In a sealant gun, this plate stops an 8 mm ground rod from running back and frees it under the thumb; 50,000 are needed a year, for outdoor use. Measured from the rod axis, its top bears forward of a fixed T-shaped lug whose edge is 18 mm up, with a neck 9 mm wide and a head 15.6 mm wide that both reach down to 12 mm, while a sleeve on the rod, 13.2 mm across, ends 3.5 mm ahead of that edge and must square the plate. A spring of 7 mm outside and 5.6 mm inside diameter pushes 17 mm below the axis with 10 to 17 N; the rod can push back with about 1.8 kN after a squeeze, its friction may be as low as 0.10, and the thumb should need less than 20 N from behind.

Squared, the plate must just fill the 3.5 mm between sleeve and lug, so that is its thickness. Its 8.25 mm hole is countersunk from behind to a 2.5 mm land and bites at 5°, with its edges 3.21 mm apart. It locks from a friction of 3.21 / (2 × 18) = 0.09.

At 1.8 kN the hole's edges grip the rod with 1,800 × 18 / 3.21 = 10,100 N. The upper edge does so 2.07 mm ahead of the middle of the section beside the hole, and so takes back 10,100 × 2.07 / 1,800 = 11.6 mm of the lug's 18 mm lever; friction there takes 2 mm more, which leaves 4.4 mm. With the grip's pull, the section sees 1,800 × 4.4 / 20.3 mm³ + 10,100 / 36.6 mm² = 670 MPa. The hole's rim sees about twice that, near the 1,600 MPa limit of hardened 42CrMo4, and a higher load would leave a small set there.

A 9.8 mm slot in the top straddles the lug's neck. A pressed 4.5 mm peg centres the spring. Below it the plate is bent back by 22° toward the thumb, at an inside radius of 7 mm, twice the thickness, and well away from the hole. The thumb acts about 49 mm from the lug edge, so against the spring it needs 17 × 35 / 49 = 12 N. While 1.8 kN still pushes on the rod, the bite adds 1,800 × (18 − 3.21 / (2 × 0.10)) / 49 = 72 N at a friction of 0.10, and more at a higher one: the plate misses the 20 N until the pressure has run off through the nozzle, and the gun's instructions must say to wait for that. Stamping suits the flat outline, and the tab's corners are rounded.

The model, in CadQuery:

```python
"""Release plate."""

import cadquery as cq

BITE_L = 2.5  # the plate is countersunk from behind, down to this land: it locks from a friction of 0.09
RELEASE_T, RELEASE_W, RELEASE_TOP = 3.5, 19, 21
FORK_W = 9.8
FORK_Y = 11
RELEASE_HOLE = 8.25
THUMB_Y, THUMB_L, THUMB_ANGLE, THUMB_R, THUMB_CORNER = -23, 13, 22, 7, 7
POST_Y = -17
PEG_D = 4.5
PEG_H = 1.2
RELEASE_SINK_D = RELEASE_HOLE + 2 * (RELEASE_T - BITE_L)

RELEASE_PLATE = [
    (RELEASE_W / 2, THUMB_Y),
    (RELEASE_W / 2, RELEASE_TOP),
    (FORK_W / 2, RELEASE_TOP),
    (FORK_W / 2, FORK_Y),
    (-FORK_W / 2, FORK_Y),
    (-FORK_W / 2, RELEASE_TOP),
    (-RELEASE_W / 2, RELEASE_TOP),
    (-RELEASE_W / 2, THUMB_Y),
]

plate = (
    cq.Workplane("XY")
    .polyline(RELEASE_PLATE)
    .close()
    .extrude(RELEASE_T)
    .edges("|Z")
    .filter(lambda e: abs(e.Center().y - FORK_Y) < 0.01)
    .fillet(1.25)
    .edges("|Z and >Y")
    .fillet(1.5)
    .faces(">Z")
    .workplane(origin=(0, 0, RELEASE_T))
    .cskHole(RELEASE_HOLE, RELEASE_SINK_D, 90)
)

peg = cq.Workplane("XY", origin=(0, POST_Y, -PEG_H)).circle(PEG_D / 2).extrude(PEG_H)
plate = plate.union(peg).cut(peg.translate((0, 0, RELEASE_T)))

# the thumb rest: a bend, then a flat tip with round corners
bend_z = RELEASE_T + THUMB_R
bend = (
    cq.Workplane("XZ", origin=(0, THUMB_Y, 0))
    .moveTo(0, RELEASE_T / 2)
    .rect(RELEASE_W, RELEASE_T)
    .revolve(THUMB_ANGLE, (0, bend_z), (-1, bend_z))
)
tip = (
    cq.Workplane("XY")
    .box(RELEASE_W, THUMB_L, RELEASE_T, centered=(True, False, False))
    .edges("|Z and <Y")
    .fillet(THUMB_CORNER)
    .translate((0, THUMB_Y - THUMB_L, 0))
    .rotate((0, THUMB_Y, bend_z), (-1, THUMB_Y, bend_z), THUMB_ANGLE)
)

result = plate.union(bend).union(tip)
```
